Two lead-acid batteries stand side by side on a robot's chassis plate. Small stops round their feet keep them from sliding: two on each long side, one in front and one behind.

- The batteries form a block of 154 x 181 mm, 12 kg in all. Its size varies by a millimetre or two between makes.
- Datum: a plane 0.5 mm off the battery's face. The plate has M4 threads 14 mm out from it, 12 mm to either side of the stop's middle.
- In front, the plate ends 24 mm out from the datum.
- Worst load: the robot is tipped for transport and one stop holds both batteries, 120 N.
- Damp indoor air, sharp edges not allowed near battery cases.

The yearly need is 720.

A plain angle does this: laser cut from 2 mm S235, bent once, tumbled so that no edge cuts a battery case, and zinc plated against damp.

The foot is 22 mm long and has two slots, 8.5 x 4.5. They let the angle move 2.25 mm either way on its M4 screws, so it can be set against whichever make of battery is fitted. Moved fully outward it ends at 24.25 mm, which in front is 0.25 mm past the plate's edge and does no harm.

The upright is 34 mm high and 44 wide. If the whole 120 N bears on its top edge, the bend sees 120 x 32 = 3.8 N m. With a section modulus of 44 x 2² / 6 = 29 mm³ that is about 130 MPa, against 235. All free corners are rounded to 3 mm.

CAD program (build123d, mm):

```python
"""Battery angle."""

import math
from build123d import *

CLEAR = {3: 3.4, 4: 4.5, 5: 5.5, 6: 6.6, 8: 9}
THIN = 2  # brackets
ANGLE_W, ANGLE_FOOT, ANGLE_H, ANGLE_HOLES, ANGLE_SLOT = 44, 22, 34, [(14, 12), (14, -12)], 8.5  # slotted, to be set against the batteries


def bent_section(corners, t):
    """The section in XZ of a sheet whose middle runs through the corners; each bend has an inner radius of one thickness."""
    with BuildSketch(Plane.XZ) as section:
        with BuildLine():
            FilletPolyline(*corners, radius=1.5 * t)
        trace(line_width=t)
    return section.sketch


def holes(points, d):
    """Holes along z, right through the piece that is being built."""
    with Locations(*[p[:2] for p in points]):
        Cylinder(d / 2, 400, mode=Mode.SUBTRACT)


ANGLE_SECTION = [(THIN / 2, ANGLE_H), (THIN / 2, THIN / 2), (ANGLE_FOOT, THIN / 2)]


def bracket(corners, t, width, points, d=CLEAR[4]):
    with BuildPart() as sheet:
        extrude(bent_section(corners, t), amount=width / 2, both=True)
        fillet(sheet.edges().filter_by(lambda e: e.geom_type == GeomType.LINE and abs(e.length - t) < 0.01 and min(math.dist((e.center().X, e.center().Z), end) for end in (corners[0], corners[-1])) < 0.01), 3)
        holes(points, d)
    return sheet.part


with BuildPart() as angle:
    add(bracket(ANGLE_SECTION, THIN, ANGLE_W, ANGLE_HOLES))
    with BuildSketch():
        with Locations(*ANGLE_HOLES):
            SlotOverall(ANGLE_SLOT, CLEAR[4])
    extrude(amount=THIN, mode=Mode.SUBTRACT)

result = angle.part
```
